This is the part a nurse lifts and lowers onto the syringe in an infusion pump. Datum is the axis of its vertical rod, at deck height.

- Rod: 4 mm steel, head 6.5 x 1.2 mm, fixed to this part. It lifts 32 mm from the deck and can turn; a spring pulls it down with 4 to 10 N.
- Barrels of 6.5 to 30 mm lie in a V trough with 30 degree slopes. Its bottom is 18 mm in front of the rod and 6.5 mm below the deck.
- The part sinks into a slot 12.8 mm wide.
- A rib stands 4.75 to 8.25 mm behind the rod, 2.4 mm wide at its top, 31.5 mm above the deck, and 3 mm at its foot. It may be used to keep the part square.
- Turned 90 degrees at the top, the part must stay up by itself.
- Fingers pull with up to 20 N; wiped with ethanol and bleach.
- 10,000 a year.

The top of a 6.5 mm barrel lies only 0.5 mm above the deck, so the jaw must reach lower than the hub. I make the jaw a round nose of 9 mm radius, 18 mm in front of the rod, whose underside hangs 0.5 mm below the hub. That leaves 1 mm of spring travel on the smallest barrel.

The same nose is the grip, with a dish 1.3 mm deep on each side. The part is 12 mm wide to suit the slot. It is hollow from below, with side walls of about 1.7 to 3 mm, so that it moulds without sink marks. Glass-filled nylon gives the stiffness.

The rod presses into a 3.97 mm bore, with its head in a recess. A keyway 3.2 mm wide at the hub's back runs on the rib and keeps the jaw square. Fully up, the hub clears the rib by 0.5 mm. Turned 90 degrees, it drops onto it with a cross slot 1 mm deep, and stays parked.

The part in build123d (millimetres):

```python
"""Clamp."""

from functools import cache
from math import radians, tan
from build123d import *

DRAFT = 1
V_Y = -12
CLAMP_AT, CLAMP_W, KNOB_R, CLAMP_H, ROD_D = (88.5, 6), 12, 9, 14.5, 4
KEY_W = 2.4
KEY_R = 4.75
PARK_SEAT = 1
PIN_HEAD = (6.5, 1.2)


def post(at, d, z0, z1, taper=DRAFT):
    """A round boss or cored hole, d across at z0, that narrows by its draft toward z1."""
    base, high = Plane((*at, z0), z_dir=(0, 0, z1 - z0)), abs(z1 - z0)
    return Solid.make_cone(d / 2, d / 2 - high * tan(radians(taper)), high, base) if taper else Solid.make_cylinder(d / 2, high, base)


def slab(sketch, z0, z1, taper=DRAFT):
    """The sketch at z0, drawn to z1 with draft."""
    base = Plane((0, 0, z0), z_dir=(0, 0, z1 - z0))
    with BuildPart() as part:
        extrude(sketch.moved(Pos(0, 0, z0)), abs(z1 - z0), dir=base.z_dir)
        if taper:
            draft(part.faces().filter_by(Plane.XY, reverse=True), base, taper)
    return part.part


def block(at, size, z0, z1, r=0.5, taper=DRAFT):
    with BuildSketch() as plan:
        with Locations(at):
            RectangleRounded(*size, r) if r else Rectangle(*size)
    return slab(plan.sketch, z0, z1, taper)


KNOB_AT = (V_Y - CLAMP_AT[1], KNOB_R - 0.5)


def clamp_hollow():
    wide = CLAMP_W - 6.4
    return block((0, KNOB_AT[0] + 0.5), (wide, 22), CLAMP_H - 3.3, -20, 1, -DRAFT) + block((0, KNOB_AT[0]), (wide - 0.6, 9), KNOB_AT[1] + KNOB_R - 3.5, 0, 1, -DRAFT)


def clamp_bore():
    return [post((0, 0), ROD_D - 0.03, CLAMP_H - 2, 3.5, 0) + post((0, 0), ROD_D + 0.3, 3.5, -20, -0.55), post((0, 0), PIN_HEAD[0] + 0.5, CLAMP_H - 2, 40, 0)]


def clamp_keyways():
    """Up the back of the hub for the rib behind the rod, and across its foot to park on that rib."""
    return [block((0, KEY_R + 1.55), (KEY_W + 0.8, 4), CLAMP_H, -20, 0, -0.55), block((0, 0), (CLAMP_W + 2, KEY_W + 0.6), PARK_SEAT, -20, 0, -3)]


@cache
def make_clamp():
    y, z = KNOB_AT
    with BuildSketch() as side:
        Polygon((0, 3), (0, CLAMP_H - 0.5), (y - 11, CLAMP_H - 0.5), (y - 15, 9), (y - 13, 4.5), (y, 3), align=None)
        fillet(side.vertices().filter_by(lambda v: v.X < y - 1), 2)
        with Locations(KNOB_AT):
            Circle(KNOB_R)
    with BuildPart() as clamp:
        add([slab(side.sketch, 0, s * CLAMP_W / 2 - s * 0.2).moved(Plane.YZ.location) for s in (-1, 1)])
        add(post((0, 0), CLAMP_W, 0, CLAMP_H, 0))
        with Locations(*[Location((s * (CLAMP_W / 2 + 18 - 1.5), y, z), (0, 0, 90)) for s in (-1, 1)]):  # finger dishes
            Sphere(18, mode=Mode.SUBTRACT)
        add([clamp_hollow(), *clamp_bore(), *clamp_keyways()], mode=Mode.SUBTRACT)
    return clamp.part


result = make_clamp()
```
